Two 6002 ball bearings sit on a 15.01 mm shaft in a robot's belt drive. Their outer rings rest on housing shoulders 18 mm apart. An M6 screw at the shaft's end clamps the inner rings with up to 9 kN, and something has to carry that force from one inner ring to the other without loading the balls sideways.

The inner rings are 20.4 mm outside; the outer rings and the housing must not be touched. The housing's bore between the bearings is 28 mm. The whole turns at up to 1,333 rpm, inside a closed arm. Quantity: 200 a year.

The clamp force has to bypass the balls, so the inner rings must stand exactly as far apart as the outer ones. A plain tube 18 mm long does that.

It is turned from C45 and blackened. The outside is 19 mm, which stays within the inner rings' 20.4 mm. The bore is 15.1 mm, so the tube slips over the shaft and leaves the centring to the bearings.

The edges are broken by 0.3 mm, so the end faces are the weakest section: 15.7 to 18.4 mm across, 72 mm². 9 kN there gives 124 MPa, which C45 bears without yielding. The two end faces must be parallel, or the rings tilt.

CAD program (build123d, mm):

```python
"""Bearing spacer."""

import math
from types import SimpleNamespace
from build123d import *

BEARING_D = 15
BEARING_W = 9
LEAD_IN = 0.5
CARRIER_L = 36


def turned(profile, x=0, y=0, mode=Mode.ADD):
    """A revolve of the (radius, z) corners about the upright axis through x, y."""
    return revolve(Face(Wire.make_polygon([(x + r, y, z) for r, z in profile])), Axis((x, y, 0), (0, 0, 1)), mode=mode)


def stepped(*steps, lead=LEAD_IN):
    """The corners (radius, z) of one side of a turned piece, from its steps (diameter, z from, z to); lead > 0 breaks the edges of an outside, < 0 those of a bore."""
    corners = []
    for k, (d, z0, z1) in enumerate(steps):
        r, c = d / 2, abs(lead)
        free = [not 0 <= k + way < len(steps) or (d - steps[k + way][0]) * math.copysign(1, lead) > 4 * c for way in (-1, 1)]
        corners += ([(r - lead, z0), (r, z0 + c)] if free[0] and c else [(r, z0)]) + ([(r, z1 - c), (r - lead, z1)] if free[1] and c else [(r, z1)])
    return corners


def lathe_sizes(outside, inside=()):
    return SimpleNamespace(outside=outside, inside=inside or [(0, outside[0][1]), (0, outside[-1][1])])


def spun(sizes):
    return turned([*sizes.outside, *sizes.inside[::-1]])


SPACER = lathe_sizes(stepped((19, 0, CARRIER_L - 2 * BEARING_W), lead=0.3), stepped((BEARING_D + 0.1, 0, CARRIER_L - 2 * BEARING_W), lead=-0.3))

with BuildPart() as part:
    spun(SPACER)

result = part.part
```
